The left thigh of an exoskeleton wearer is held by a padded cuff closed with a strap. This is its stiff outer half. Measure along the padded inner line, from the middle of its outer side, rearward positive, and up.

- Inner line: two half-rounds of 81 mm radius joined by 24 mm flats on the outer and inner sides. A 6 mm pad lies outside that line, under this piece.
- Bracket behind it: M4 threads at 7 fore and aft, 8 down and 12 up.
- The bracket's own screws can stand anywhere from −32 to 8, at 2 up. A 4 mm hexagon key must reach them from inside.
- Buckle: two 4 mm rivets at −114, 15 up and down.
- Strap: two 4 mm rivets at 141, 9 up and down.
- Worst push: 220 N fore or aft from the thigh.
- Rough handling; 100 a year.

If the rear wing alone takes 220 N, about 88 mm from the bracket, the bending moment is 19.4 N m. The middle is 79 mm high, of which 64 remain between the screw holes and the key slot. In 3 mm sheet that gives about 200 MPa, under the yield of 6061-T6, and a closed strap shares the load. Sheet of 2 mm would reach 450 MPa and stay bent.

At this volume a laser-cut blank, rolled to shape, needs no mould. The tightest inside radius is 87 mm, gentle enough for hard sheet.

The shell covers 304 mm of the 557 mm inner line and leaves the rest to the strap. It narrows to 57 and 59 mm at the ends, with corners of 16 mm. The key slot is 6 mm wide with 7 mm round ends. The sheet is tumbled to break its edges, then anodised.

The part in CadQuery (millimetres):

```python
"""Upper cuff shell left. The origin is the centre of the oval inner line, 81 inward of the brief's zero and level with it: X outward, Y rearward, Z up."""

import math
import cadquery as cq


def pairs(xs, y):
    """A point on each side of the middle at every x."""
    return [(x, s * y) for x in xs for s in (1, -1)]


def polar(r, angles):
    return [(r * math.cos(math.radians(a)), r * math.sin(math.radians(a))) for a in angles]


CLEAR = {3: 3.4, 4: 4.5, 5: 5.5, 6: 6.6, 8: 9}
CUFF_PITCH = 20
PAD_T = 6
SHELL_T = 3
RADIUS, BUCKLE_ANGLE, LEVEL = 81, -72, 2
CUFF_FLAT = 24
CUFF_ROWS = [(-98, -33, 24), (-14, -29, 50), (14, -29, 50), (100, -33, 26)]
CORNER = 16
CUFF_TRAVEL = 10
CUFF_OFFSET = 12
SHELL_SCREWS = pairs((-10, 10), 7)
KEY_SLOT = 6
BUCKLE_RIVETS = (-15, 15)
STRAP_RIVETS = (-9, 9)
RIVET_HOLE = 4.2


def blend(rows, x):
    """The columns of the rows at x, on curves that pass through them and never overshoot."""
    rates = [[(v - u) / (b[0] - a[0]) for u, v in zip(a[1:], b[1:])] for a, b in zip(rows, rows[1:])]
    slopes = [rates[0], *([2 * p * q / (p + q) if p * q > 0 else 0 for p, q in zip(a, b)] for a, b in zip(rates, rates[1:])), rates[-1]]
    k = min(max(sum(row[0] <= x for row in rows) - 1, 0), len(rows) - 2)
    h = rows[k + 1][0] - rows[k][0]
    t = (x - rows[k][0]) / h
    return [(1 + 2 * t) * (1 - t) ** 2 * a + t * (1 - t) ** 2 * h * p + t * t * (3 - 2 * t) * b + t * t * (t - 1) * h * q
            for a, b, p, q in zip(rows[k][1:], rows[k + 1][1:], slopes[k], slopes[k + 1])]


def distance(angle):
    """Distance along the oval, from the middle of its outer flat, to an angle on one of its bends."""
    return math.copysign(CUFF_FLAT / 2, angle) + RADIUS * math.radians(angle)


def outward(s):
    """The oval's outward direction at s."""
    angle = math.copysign(max(abs(s) - CUFF_FLAT / 2, 0) / RADIUS, s)
    return math.cos(angle), math.sin(angle)


def along(s, offset):
    """Point at s along the oval, so far outside it."""
    x, y = outward(s)
    flat = max(-CUFF_FLAT / 2, min(s, CUFF_FLAT / 2))
    return (RADIUS + offset) * x, flat + (RADIUS + offset) * y


def band_edges(rows, r):
    """Rows at close steps, with the corners rounded."""
    first, last = rows[0][0], rows[-1][0]
    count = max(round((last - first - 2 * r) / 6), 4)
    ends = [(r - c, r - s) for c, s in polar(r, (0, 18, 36, 54, 72))]
    steps = [*((first + d, cut) for d, cut in ends),
             *((first + r + (last - first - 2 * r) * k / count, 0) for k in range(count + 1)),
             *((last - d, cut) for d, cut in ends[::-1])]
    return [(s, blend(rows, s)[0] + cut, blend(rows, s)[1] - cut) for s, cut in steps]


def lay(rows, corner, inner, outer):
    """A band that is ruled between its four long edges."""
    rows = band_edges(rows, corner)
    # How far each of those rows lies along the longer edge
    run = [0]
    for a, b in zip(rows, rows[1:]):
        run.append(run[-1] + max(math.dist((a[0], a[i]), (b[0], b[i])) for i in (1, 2)))
    lines = [[cq.Vector(*along(row[0], offset), row[edge]) for row in rows]
             for edge, offset in ((1, inner), (1, outer), (2, outer), (2, inner))]
    rails = [cq.Edge.makeSpline(line, parameters=run) for line in lines]
    faces = [cq.Face.makeRuledSurface(rails[k - 1], rails[k]) for k in range(4)]
    faces += [cq.Face.makeFromWires(cq.Wire.makePolygon([line[k] for line in lines], close=True)) for k in (0, -1)]
    return cq.Workplane(obj=cq.Solid.makeSolid(cq.Shell.makeShell(faces)))


rows = [(distance(a), low, high) for a, low, high in CUFF_ROWS]
buckle = distance(BUCKLE_ANGLE)
anchor = rows[-1][0] - 12
shell = lay(rows, CORNER, PAD_T, PAD_T + SHELL_T)

# Holes: along, across, diameter
ends = [s * (CUFF_PITCH / 2 + CUFF_TRAVEL) - CUFF_OFFSET for s in (-1, 1)]
holes = [
    *((s, LEVEL, KEY_SLOT + 1) for s in ends),
    *((y, LEVEL + x, CLEAR[4]) for x, y in SHELL_SCREWS),
    *((anchor, v, RIVET_HOLE) for v in STRAP_RIVETS),
    *((buckle, v, RIVET_HOLE) for v in BUCKLE_RIVETS),
]
inside, outside = PAD_T - 1, PAD_T + SHELL_T + 1
for s, v, d in holes:
    x, y = outward(s)
    plane = cq.Plane(origin=(*along(s, inside), v), xDir=(-y, x, 1), normal=(x, y, 0))
    shell = shell.cut(cq.Workplane(plane).circle(d / 2).extrude(outside - inside))

# A hexagon key reaches the bracket's screws through a slot in pad and shell
first, last = ends
bend = -CUFF_FLAT / 2
slot = (
    cq.Workplane("XY", origin=(0, 0, LEVEL - KEY_SLOT / 2))
    .moveTo(*along(first, inside))
    .threePointArc(along((first + bend) / 2, inside), along(bend, inside))
    .lineTo(*along(last, inside))
    .lineTo(*along(last, outside))
    .lineTo(*along(bend, outside))
    .threePointArc(along((first + bend) / 2, outside), along(first, outside))
    .close()
    .extrude(KEY_SLOT)
)

result = shell.cut(slot)
```
